This fork carries the tilting camera of a pipe crawler and itself turns a full circle about the fore-and-aft pan axis, with the deck 64 mm below that axis and water up to 10 m deep around it. From the point where pan and tilt axes cross, the camera module is a drum of 48 mm radius and 48 mm width on two 12 mm trunnions, each with a 12 x 21 x 5 bearing and a 12 x 18 x 3 seal; a spindle flange 56 mm in diameter and 4 mm thick, with four screws at 9 and 21.5 mm from its axes, ends flush at the rear face 111 mm aft. It must also house, dry, a 16 mm gearmotor 52 mm long lying across at 66.6 mm aft, whose belt runs 37.5 to 41.5 mm left of centre, a 64 x 28 mm circuit board on the right, two forward lamps of 12 x 38 x 8 mm at 35 mm each side, and an M12 x 1 gas valve; 120 a year.

The brief packs bearings, drive and electronics round a moving drum, so I mill the fork from one block of 6061-T6 and anodise it. A bolted fork would add joints to seal and align.

- The throat is 50 mm wide and 51 mm deep behind the tilt axis, which leaves 1 mm beside the camera and 3 mm behind it.
- At the trunnions each arm is 10 mm thick: 5 mm for the bearing, 3.5 mm for the seal's seat and a 1.5 mm lip.
- At the lamps the outside is 92 x 70 mm with cut corners. It sweeps a radius under 50 mm, well clear of the deck.
- A dry room behind the throat holds the motor on a 3 mm web. Six millimetres of metal part it from the water.
- The flanks are flat at 35 mm from centre, with O-ring grooves. Covers close over belt and board, so both can be reached without removing the camera.
- Grooves round the lamp ends add cooling surface.

The part in CadQuery (millimetres):

```python
"""Fork."""

import cadquery as cq

PITCH = {2: 0.4, 2.5: 0.45, 3: 0.5, 4: 0.7, 5: 0.8, 6: 1, 8: 1.25, 10: 1, 12: 1, 16: 1.5, 20: 1.5, 22: 1, 24: 1, 25: 1.5}  # fine from M10 up
CLEAR = {2: 2.4, 2.5: 2.9, 3: 3.4, 4: 4.5, 5: 5.5, 6: 6.6, 8: 9}
GROOVE = {1: (1.3, 0.75), 1.5: (2.1, 1.15), 2: (2.6, 1.55)}  # width and depth for an O-ring cord


def mirrored(*points):
    """Each point, and its image across the first coordinate."""
    return [(s * a, b) for a, b in points for s in (-1, 1)]


def paired(*points):
    """Each point, and its image across the second coordinate."""
    return [(a, s * b) for a, b in points for s in (-1, 1)]


def symmetric(half):
    """A whole outline from the half whose first coordinate is positive."""
    return [*half, *[(-a, b) for a, b in reversed(half)]]


SERVO_HOLES = mirrored((28, 0))
LAMP_DEPTH = 8
FORK_X, FORK_HALF, FORK_TOP, FORK_CROWN, FORK_FLAT, FORK_GAP, FORK_THROAT = (-46, 111), 46, 35, 33, 17, 25, 51
FORK_OUTLINE = symmetric([(FORK_CROWN, -FORK_TOP), (FORK_HALF, -FORK_FLAT), (FORK_HALF, FORK_FLAT), (FORK_CROWN, FORK_TOP)])
FORK_ROUND = 8
COVER_SEAM_Y = 35
COVER_FRONT_X = -30
COVER_ROOM = (-18, 103, 17.5, 43)
FORK_COVER_SCREWS = paired((-22, 26), (41, 26), (104, 26))
FORK_ROOM_X, FORK_ROOM_HALF, FORK_WEB_Y = (57, 90), 17, (-33, -30)
LAMP_WAY, LAMP_WAY_Y = (-14.5, 9), 31
FIN_X, FIN_W, FIN_RECESS_D = (-43, -39, -35), 1.6, 8
MAIN_LAMP_Y = 35
MAIN_LAMP = (12, 38)
HEAD_BEZEL_SCREWS = [(31, -24.5), (31, 24.5)]
SPINDLE_FLANGE_D, SPINDLE_SCREWS = 56, mirrored((9, 21.5), (9, -21.5))
HEAD_VALVE_X, HEAD_BOARD = 82, (68, 2.5)
TILT_STOP_X = 13.5
TILT_MOTOR_X = 66.6
TILT_MOTOR_SCREWS = paired((TILT_MOTOR_X, 5.5))
WAYS = {"+x": (0, 90, 0), "-x": (0, -90, 0), "+y": (-90, 0, 0), "-y": (90, 0, 0), "+z": (0, 0, 0), "-z": (180, 0, 0)}


def point(axis, level, a, b):
    return {"x": (level, a, b), "y": (a, level, b), "z": (a, b, level)}[axis]


def spot(way, level, a=0, b=0):
    """A place on the face at that level, with its z pointing out of the face."""
    return cq.Location(point(way[1], level, a, b), WAYS[way])


def spots(way, level, points):
    return [spot(way, level, a, b) for a, b in points]


def rect(a0, a1, b0, b1, r=0):
    sketch = cq.Sketch().push([((a0 + a1) / 2, (b0 + b1) / 2)]).rect(a1 - a0, b1 - b0).reset()
    return sketch.vertices().fillet(r).reset() if r else sketch


def centred(w, h, r=0, at=(0, 0)):
    return rect(at[0] - w / 2, at[0] + w / 2, at[1] - h / 2, at[1] + h / 2, r)


def plane(axis, level):
    return cq.Workplane({"x": "YZ", "y": "XZ", "z": "XY"}[axis], origin=point(axis, level, 0, 0))


def prism(axis, start, end, sketch):
    """Extrudes a sketch along an axis; its coordinates are the other two, in the order x, y, z."""
    return plane(axis, start).placeSketch(sketch).extrude(start - end if axis == "y" else end - start)


def fork_block(start, end, inset=0):
    """A length of the fork's outline, drawn in by the inset."""
    profile = plane("x", start).polyline(FORK_OUTLINE).close()
    if inset:
        profile = profile.offset2D(-inset)
    return profile.extrude(end - start).edges("|X and (<Y or >Y)").fillet(FORK_ROUND - inset)


def holes(places, wall):
    """A round hole's tool at each place; its wall (radius, z) runs from the bottom to the mouth."""
    profile = cq.Workplane("XZ").polyline([(0, wall[0][1]), *wall, (0, wall[-1][1])]).close()
    tool = profile.revolve(360, (0, 0, 0), (0, 1, 0)).val()
    return cq.Workplane().newObject([tool.moved(place) for place in places])


def drilled(places, d, depth, lead_in=0.0):
    mouth = [(d / 2, -lead_in), (d / 2 + lead_in, 0)] if lead_in else [(d / 2, 0)]
    return holes(places, [(d / 2, -depth), *mouth])


def tapped(places, m, depth):
    """A blind thread, drilled three pitches deeper."""
    core = (m - PITCH[m]) / 2
    return holes(places, [(core, -depth - 3 * PITCH[m]), (core, -depth), (m / 2, -depth), (m / 2, 0)])


def countersunk(places, m, depth):
    return drilled(places, CLEAR[m], depth, 1.12 * m - CLEAR[m] / 2)


def flanks(points, half):
    return spots("-y", -half, points) + spots("+y", half, points)


def cover_seal_path(by):
    """The path of the cover seal, grown by that much."""
    return rect(COVER_ROOM[0] - 3 - by, COVER_ROOM[1] + 3 + by, -20.3 - by, 20.3 + by, 7 + by)


HEAD_BOARD_SPOTS = spots("+y", COVER_SEAM_Y, [(HEAD_BOARD[0] + x, HEAD_BOARD[1] + z) for x, z in SERVO_HOLES])
TILT_STOP_SPOT = spot("+y", COVER_SEAM_Y, TILT_STOP_X)
HEAD_CAP_SEAT = FORK_TOP - 1

x0, x1 = FORK_X
groove_w, groove_depth = GROOVE[1.5]

fork = fork_block(x0, x1)
for side in (-1, 1):
    fork = fork.cut(prism("x", x0, x0 + LAMP_DEPTH, centred(*MAIN_LAMP, 5.5, (side * MAIN_LAMP_Y, 0))))
lamp_rims = [e for w in fork.faces("<X").val().innerWires() for e in w.Edges()]
fork = fork.newObject(lamp_rims).chamfer(0.5)

for side in (-1, 1):
    fork = (
        fork.cut(prism("y", side * COVER_SEAM_Y, side * 50, rect(COVER_FRONT_X, x1, -40, 40)))
        .cut(tapped(spots("-x", x0, [(side * y, z) for y, z in HEAD_BEZEL_SCREWS]), 2.5, 6))
        .cut(drilled([spot("-x", x0 + LAMP_DEPTH, side * LAMP_WAY_Y, LAMP_WAY[1])], 3.8, LAMP_WAY[0] - x0 - LAMP_DEPTH))  # lamp wires
    )
for x in FIN_X:  # cooling grooves round the main lamps
    ring = cq.Workplane("XY", origin=(x, 0, 0)).box(FIN_W, 120, 120).cut(fork_block(x - FIN_W / 2, x + FIN_W / 2, 1))
    fork = fork.cut(ring)

fork = fork.cut(prism("z", -FORK_TOP, FORK_TOP, rect(-70, FORK_THROAT, -FORK_GAP, FORK_GAP, 5.5)))
fork = fork.cut(prism("z", FORK_TOP - 7, FORK_TOP, rect(40, FORK_THROAT + 11, -16, 16, 6)))

for side, way in ((-1, "-y"), (1, "+y")):  # seats of a 6801 bearing and a 12 x 18 x 3 seal
    seat = [spot(way, side * COVER_SEAM_Y)]
    top, bottom = side * COVER_SEAM_Y, side * (COVER_SEAM_Y - groove_depth)
    seal_groove = prism("y", top, bottom, cover_seal_path(groove_w / 2)).cut(
        prism("y", top, bottom, cover_seal_path(-groove_w / 2))
    )
    fork = (
        fork.cut(drilled(seat, 21, 5, 0.4))
        .cut(drilled(seat, 18, 8.5))
        .cut(drilled(seat, 13, 10))
        .cut(seal_groove)
    )

fork = (
    fork.cut(drilled(flanks([LAMP_WAY], COVER_SEAM_Y), 5, 6.5))
    .cut(tapped(flanks(FORK_COVER_SCREWS, COVER_SEAM_Y), 2.5, 6.8))
    .cut(prism("y", FORK_WEB_Y[1], COVER_SEAM_Y, rect(*FORK_ROOM_X, -FORK_ROOM_HALF, FORK_ROOM_HALF, 7.5)))
    .cut(drilled([spot("-y", -COVER_SEAM_Y, TILT_MOTOR_X)], 18, COVER_SEAM_Y + FORK_WEB_Y[0]))
    .cut(drilled(spots("-y", -COVER_SEAM_Y, [(TILT_MOTOR_X, 0), (FORK_ROOM_X[1] - 7, 0)]), 6, 5))
    .cut(countersunk(spots("-y", FORK_WEB_Y[0], TILT_MOTOR_SCREWS), 2, 3))
    .cut(tapped([*HEAD_BOARD_SPOTS, TILT_STOP_SPOT], 2.5, 6))
    .cut(drilled(flanks([(FIN_X[1], 0)], FORK_HALF), FIN_RECESS_D, 1.5))
)
for side in (-1, 1):  # lightening
    fork = fork.cut(prism("y", side * (FORK_GAP + 2.5), side * COVER_SEAM_Y, rect(18, 36, -FORK_ROOM_HALF, FORK_ROOM_HALF, 5.5)))

fork = (
    fork.cut(drilled([spot("+x", x1)], SPINDLE_FLANGE_D + 0.04, 4, 0.4))
    .cut(drilled([spot("+x", x1)], 14, x1 - FORK_ROOM_X[1]))
    .cut(plane("x", x1 - 4).circle((22 + groove_w) / 2).circle((22 - groove_w) / 2).extrude(-groove_depth))
    .cut(tapped(spots("+x", x1 - 4, SPINDLE_SCREWS), 3, 7))
    .cut(drilled([spot("+z", FORK_TOP, HEAD_VALVE_X)], 31, FORK_TOP - HEAD_CAP_SEAT))
    .cut(tapped([spot("+z", HEAD_CAP_SEAT, HEAD_VALVE_X)], 12, 7.5))
    .cut(drilled([spot("+z", HEAD_CAP_SEAT, HEAD_VALVE_X)], 4, 19))
)

result = fork
```
